- Carries a 21.6 kg robot arm on a bench. Heights are from the bench.
- Bench: a 170 mm pad, four M8 on a 132 mm circle at 45°, and 8 mm dowels on it at 0° and 180°.
- Above: the base joint's toothed ring, 80 to 92 mm across, with its seam at 92.5 mm. Sixteen teeth with 30° flanks reach 1.3 mm below the seam. The one at 0° is 2 mm wider.
- A vee clamp grips both parts at 92 mm across. Its 30° flank starts 2.6 mm below the seam, and its lip is 86.8 mm across. A 115 mm rubber ring presses on a shoulder 6.5 mm below the seam.
- A 9 mm cable enters at 270°, 13 mm up, in a bush for a 14 mm hole. Its earth wire ends on an M4 screw inside.
- From below: a cover 119 × 1.5 mm, with four M3 holes on a 111 mm circle, the first at 22.5°, and an O-ring 103 × 1.5 mm.
- Load: 222 N m, tilting or twisting. Splashes. 6,000 a year.

Nearly every face is round about one axis and the middle is open, so I turn the foot from 6061 tube and mill the rest.

Tilting by 222 N m along a diagonal puts at most 222 / 0.132 = 1,680 N on a bolt, which is light for M8. The outside is 149 mm across at the bench and sweeps in to 115 mm under the seam.

The bolts need a key from above, past the joint. Each gets a pocket that opens upward and outward, with its root 58.5 mm from the axis, just outside the 57.5 mm shoulder. The heads sink into counterbores and end flush with the pocket floor at 26 mm.

Inside, a room 102 mm across gives space to the cable's wires. Its roof at 62 mm takes the earth screw. The cover lies in a 4 mm recess, so its screw heads clear the bench. A 1.15 mm rebate squeezes the O-ring.

The seam face has sixteen hollows. The one at 0° is 3 mm wider, so the odd tooth only keys.

The part in CadQuery (millimetres):

```python
"""Foot."""

from math import radians, sin, tan

import cadquery as cq

SHOULDER_HEIGHT = 162.5
EDGE = 0.3
PITCH = {3: 0.5, 4: 0.7}
CLEAR = {8: 8.5}
DRILL_POINT = 118
SEAM, FACE_GAP, RIDGE_TIP, RIDGE_DEPTH, NECK_WALL, FLANK = 6.5, 0.2, 2.6, 3, 3, 30
TEETH, TOOTH_APEX = 16, 1.8
ODD_HOLLOW = 3  # so much wider than the rest: the odd tooth is only a key, with 0.25 of room on each flank
RING_R, RIDGE, SHOULDER = 57.5, 46, -63.5
FOOT_R, FOOT_SKIRT, FOOT_WAIST, FOOT_PCD, FOOT_DOWEL = 74.5, 22, 78, 132, 8
FOOT_SEAM = SHOULDER_HEIGHT + SHOULDER - SEAM
POCKET_FLOOR, POCKET_R, POCKET_AT, POCKET_FAN, POCKET_BLEND = 26, 8.5, 67, 60, 2
BOLT_SEAT = 18
BOLT_BORE = 13.5
FOOT_ROOM_R, FOOT_ROOF, FOOT_COVER_R, FOOT_COVER_PCD, FOOT_RECESS, EARTH_AT = 51, 62, 59.5, 111, 4, 45.2
DOWEL_SEAT = 10
M3_THREAD = 6
EARTH_THREAD = 8.5
FOOT_SEAL_R = 53
FOOT_REBATE = 1.15
CABLE_HEIGHT = 13
CABLE_HOLE = 14
CABLE_AT = 270


def lean(depth, angle):
    return depth * tan(radians(angle))


def around(count, first=0):
    return [first + 360 * k / count for k in range(count)]


def upward(tool, r, angles, z):
    """Copies of the tool at radius r and height z, turned to the angles."""
    return [tool.translate((r, 0, z)).rotate((0, 0, 0), (0, 0, 1), a) for a in angles]


def turned(points):
    return cq.Workplane("XZ").polyline(points).close().revolve(360, (0, 0, 0), (0, 1, 0))


def point_of(d):
    return d / 2 / tan(radians(DRILL_POINT / 2))


def drill_depth(m, depth):
    return depth + 2 * PITCH[m]


def reamed(d, depth):
    """A blind reamed hole up from the origin, with its pilot drill."""
    pilot, deep = d / 2 - 0.1, depth + 0.6
    return turned([(0, -0.2), (d / 2, -0.2), (d / 2, depth), (pilot, depth), (pilot, deep), (0, deep + point_of(2 * pilot))])


def tapped(m, depth):
    """A blind thread up from the origin, with its tap drill."""
    core, deep = (m - PITCH[m]) / 2, drill_depth(m, depth)
    return turned([(0, 0), (m / 2, 0), (m / 2, depth), (core, depth), (core, deep), (0, deep + point_of(2 * core))])


RIDGE_ROOT = RIDGE_TIP + lean(RIDGE_DEPTH, FLANK)
NECK = RIDGE - RIDGE_DEPTH
BORE = NECK - NECK_WALL


def hollow(extra):
    """A tooth's hollow along +x that points down from the seam; the odd one is wider by extra."""
    land = extra / 2
    root = land + (TOOTH_APEX + FACE_GAP) / tan(radians(FLANK))
    tip = [(-land, -TOOTH_APEX), (land, -TOOTH_APEX)] if land else [(0, -TOOTH_APEX)]
    return (
        cq.Workplane("YZ", origin=(BORE - 1, 0, 0))
        .polyline([(-root, FACE_GAP), *tip, (root, FACE_GAP)])
        .close()
        .extrude(RIDGE - BORE + 2)
    )


def foot_profile():
    shoulder = FOOT_SEAM - SEAM
    points = [
        (FOOT_COVER_R + 0.3, 0),
        (FOOT_R - 0.6, 0),
        (FOOT_R, 0.6),
        (FOOT_R, FOOT_SKIRT),
        (RING_R, FOOT_WAIST),
        (RING_R, shoulder - EDGE),
        (RING_R - EDGE, shoulder),
        # the ridge, from the neck's root to the bore's mouth
        (NECK, shoulder),
        (NECK, FOOT_SEAM - RIDGE_ROOT),
        (RIDGE, FOOT_SEAM - RIDGE_TIP),
        (RIDGE, FOOT_SEAM - FACE_GAP),
        (BORE, FOOT_SEAM - FACE_GAP),
        # the room and the cover's recess
        (BORE, FOOT_ROOF + 1),
        (BORE + 1, FOOT_ROOF),
        (FOOT_ROOM_R, FOOT_ROOF),
        (FOOT_ROOM_R, FOOT_RECESS + FOOT_REBATE),
        (FOOT_SEAL_R, FOOT_RECESS + FOOT_REBATE),
        (FOOT_SEAL_R, FOOT_RECESS),
        (FOOT_COVER_R + 0.3, FOOT_RECESS),
    ]
    return (
        cq.Sketch()
        .polygon(points + points[:1])
        .vertices(cq.selectors.NearestToPointSelector((FOOT_R, FOOT_SKIRT, 0)))
        .fillet(30)
        .reset()
        .vertices(cq.selectors.NearestToPointSelector((RING_R, FOOT_WAIST, 0)))
        .fillet(30)
        .reset()
    )


def bolt_pocket(reach=30):
    """The vee on +x, with a round root, blended into its floor."""
    apex = POCKET_AT - POCKET_R / sin(radians(POCKET_FAN))
    end = POCKET_AT + reach
    y = lean(end - apex, POCKET_FAN)
    vee = (
        cq.Sketch()
        .polygon([(apex, 0), (end, -y), (end, y), (apex, 0)])
        .vertices("<X")
        .fillet(POCKET_R)
        .reset()
    )
    return cq.Workplane("XY").placeSketch(vee).extrude(FOOT_SEAM).faces("<Z").edges().fillet(POCKET_BLEND)


FOOT_BOLTS, FOOT_DOWELS, COVER_ANGLES = around(4, 45), around(2), around(4, 22.5)

foot = cq.Workplane("XZ").placeSketch(foot_profile()).revolve(360, (0, 0, 0), (0, 1, 0))

for pocket in upward(bolt_pocket(), 0, FOOT_BOLTS, POCKET_FLOOR):
    foot = foot.cut(pocket)

# the counterbores start above the blend of the pocket's floor
bolt_top = POCKET_FLOOR + POCKET_BLEND
foot = (
    foot.copyWorkplane(cq.Workplane("XY", origin=(0, 0, bolt_top)))
    .polarArray(FOOT_PCD / 2, FOOT_BOLTS[0], 360, len(FOOT_BOLTS))
    .cboreHole(CLEAR[8], BOLT_BORE, bolt_top - BOLT_SEAT)
)

cable_hole = cq.Workplane("YZ").circle(CABLE_HOLE / 2).extrude(FOOT_R + 1)

for tool in [
    *upward(hollow(ODD_HOLLOW), 0, [0], FOOT_SEAM),
    *upward(hollow(0), 0, around(TEETH)[1:], FOOT_SEAM),
    *upward(cable_hole, 0, [CABLE_AT], CABLE_HEIGHT),
    *upward(reamed(FOOT_DOWEL, DOWEL_SEAT), FOOT_PCD / 2, FOOT_DOWELS, 0),
    *upward(tapped(3, M3_THREAD), FOOT_COVER_PCD / 2, COVER_ANGLES, FOOT_RECESS),
    *upward(tapped(4, EARTH_THREAD), EARTH_AT, [0], FOOT_ROOF),
]:
    foot = foot.cut(tool)

result = foot
```
